Air through a small robot vacuum, 1.3 l/s at about 200 Pa, is moved by this fan wheel; 100,000 are needed a year. It sits straight on a motor's 2 mm shaft, which gives 0.7 mN m at 10,500 rpm and turns one way only, clockwise as seen from the motor. Measured from the motor's front face, the shaft ends at 9. The motor's seat is a cup 23.3 across that reaches 1.6 past that face, and the cover round the cup lies 5.1 behind it. The housing's floor is at 6.9, with a central inlet 31 across, and there is free room beyond. The nearest side wall is at radius 25.8. Fine dust gets through the filter.

At 50 across and 10,500 rpm the rim moves at 27 m/s, so the wheel must be light and true: one moulding, fed by a pin gate. It grips the shaft by a bore 0.04 under size. ABS may crack under such a lasting stretch, with oil from the motor's bearing near, so it is PA6.

The motor's cup stands in the way of a flat disc. The disc is therefore dished: its middle passes 0.8 in front of the cup, and its outer part lies back beside it. This leaves the blades 9 of height within a shallow housing.

Nine blades, curved backward, start just outside the inlet's edge. They are 1.35 thick at the disc and taper by 1 degree a side, to leave the mould. Their ends clear the floor by 0.8, and the disc clears the cover by 1.

The hub gives the shaft 6.4 of length.

The part in CadQuery (millimetres):

```python
"""Impeller. z is the height in the robot: the motor's front face is at FAN_MOTOR_Z, and its shaft points down, toward the inlet."""

import cadquery as cq

INNER = 1.6  # the housing's floor, and the end of the motor's cup
RIB = 1.2
LEAD = 0.3  # lead-in chamfer
SHAFT_TIGHT = 0.04
PIN_D = 2
IMPELLER_D = 50
BLADES = 9
PLENUM_Z = 16
SCROLL_Z = 29.6
FAN_MOTOR_Z = 24.5


def turn(points):
    """Revolves a profile of (r, z) about the upright axis."""
    return cq.Workplane("XZ").polyline(points).close().revolve(360, (0, 0, 0), (0, 1, 0))


def hole(d, z0, z1, lead=LEAD):
    """A pin hole from its mouth at z0, which has a lead-in, down to z1."""
    return turn([(0, z0), (d / 2 + lead, z0), (d / 2, z0 - lead), (d / 2, z1), (0, z1)])


IMPELLER_Z = FAN_MOTOR_Z - 8.8  # the end of its hub
DISC_Z = SCROLL_Z - 2.2  # the underside of its back disc

r, dish = IMPELLER_D / 2, FAN_MOTOR_Z - INNER - 0.8
impeller = turn([(0, IMPELLER_Z), (2.4, IMPELLER_Z), (2.8, dish - RIB), (12.9, dish - RIB), (15.2, DISC_Z), (r - 0.05, DISC_Z), (r, DISC_Z + RIB), (14.4, DISC_Z + RIB), (12.1, dish), (0, dish)])

# curved backward, for running clockwise as seen from the motor
blade = (
    cq.Workplane("XY")
    .moveTo(16.8, 0)
    .threePointArc((19.9, 5), (21.2, 11.4))
    .wire()
    .offset2D(1.35 / 2)
    .extrude(DISC_Z - (PLENUM_Z + INNER + 0.8), taper=1)
    .mirror("XY")
    .translate((0, 0, DISC_Z))
)
for k in range(BLADES):
    impeller = impeller.union(blade.rotate((0, 0, 0), (0, 0, 1), k * 360 / BLADES))

impeller = impeller.cut(hole(PIN_D - SHAFT_TIGHT, dish, IMPELLER_Z))

result = impeller
```
